- Gives an underwater vehicle lift high up: at least 18 N in fresh water from each of two, at 100 m depth.
- Datum: middle of its underside, which lies on a flat deck 430 mm long; x outboard, y forward, z up.
- Room: a round housing reaches x -50.5, a side plate's inner face stands at x 51.5. The top must stay below the side plate's edge, which arches from z 73 amidships to 58 toward its ends at y ±231, with corners of R58.
- The side plate has a hand slot 180 long and 26 high, centred at z 37. Fingers need 30 mm behind it.
- Held at y ±184 by M5 screws with 10 mm washers. Each is drawn tight on a bonded steel tube, 8 mm across and 60 long, whose lowest 12 mm stand in the deck.
- Sea water, sun, knocks. 200 a year.

At 100 m the water presses with 1 MPa, so soft foam is out. I choose rigid closed-cell PVC foam of 150 kg/m³, which crushes at 3 MPa. It is milled from block and painted against sun and scuffs.

The block fills the room: 99 wide, 430 long and 72 high, with a crowned top and R58 ends that stay inside the side plate's outline. About 2.5 litres remain after the cuts, so the lift is 2.5 x 0.85 x 9.81 = 21 N.

A recess 31 deep and 196 long opens toward the hand slot. Its floor is at z 24, level with the slot's lower edge, so fingers meet no step.

The tubes' upper ends come at z 48. There I stop a 12 mm well for washer and head, and carry on at 8.2 mm, which leaves 0.1 mm of glue all round. The screw's preload then never reaches the foam. The upper edges are rounded 3 mm.

The part in CadQuery (millimetres):

```python
"""Float. Rigid buoyancy foam; the hand recess opens to +x."""

import math

import cadquery as cq

DECK_L = 430
FLOAT_W, FLOAT_H, FLOAT_CROWN, FLOAT_R, FLOAT_EDGE_R = 99, 72, 12, 58, 3
RECESS_W, RECESS_L, RECESS_H, RECESS_R = 31, 196, 48, 10
FLOAT_SCREW_Y, FLOAT_SEAT_Z, FLOAT_WELL_D = 184, 48, 12
FLOAT_BOND_D = 8.2
BOTH = (-1, 1)


def float_profile():
    """The flat-bottomed section, closed by an arched top that falls by FLOAT_CROWN toward corners of radius FLOAT_R."""
    end = DECK_L / 2
    arch_r = (end**2 + FLOAT_CROWN**2) / (2 * FLOAT_CROWN)
    arch_z = FLOAT_H - arch_r
    # centre of the corner arc, and the point where it meets the arch
    corner_y = end - FLOAT_R
    corner_z = arch_z + math.sqrt((arch_r - FLOAT_R) ** 2 - corner_y**2)
    scale = arch_r / (arch_r - FLOAT_R)
    meet_y, meet_z = corner_y * scale, arch_z + (corner_z - arch_z) * scale
    return (
        cq.Workplane("YZ")
        .moveTo(-end, 0)
        .lineTo(end, 0)
        .lineTo(end, corner_z)
        .tangentArcPoint((meet_y, meet_z), relative=False)
        .threePointArc((0, FLOAT_H), (-meet_y, meet_z))
        .tangentArcPoint((-end, corner_z), relative=False)
        .close()
    )


block = (
    float_profile()
    .extrude(FLOAT_W / 2, both=True)
    .faces("<X or >X")
    .edges("not <Z")
    .fillet(FLOAT_EDGE_R)
)

recess = (
    cq.Workplane("XY")
    .box(RECESS_W, RECESS_L, 2 * RECESS_H)
    .edges("|X")
    .fillet(RECESS_R)
    .translate(((FLOAT_W - RECESS_W) / 2, 0, FLOAT_H))
)

result = (
    block.cut(recess)
    .copyWorkplane(cq.Workplane("XY", origin=(0, 0, FLOAT_H)))
    .pushPoints([(0, j * FLOAT_SCREW_Y) for j in BOTH])
    .cboreHole(FLOAT_BOND_D, FLOAT_WELL_D, FLOAT_H - FLOAT_SEAT_Z)
)
```
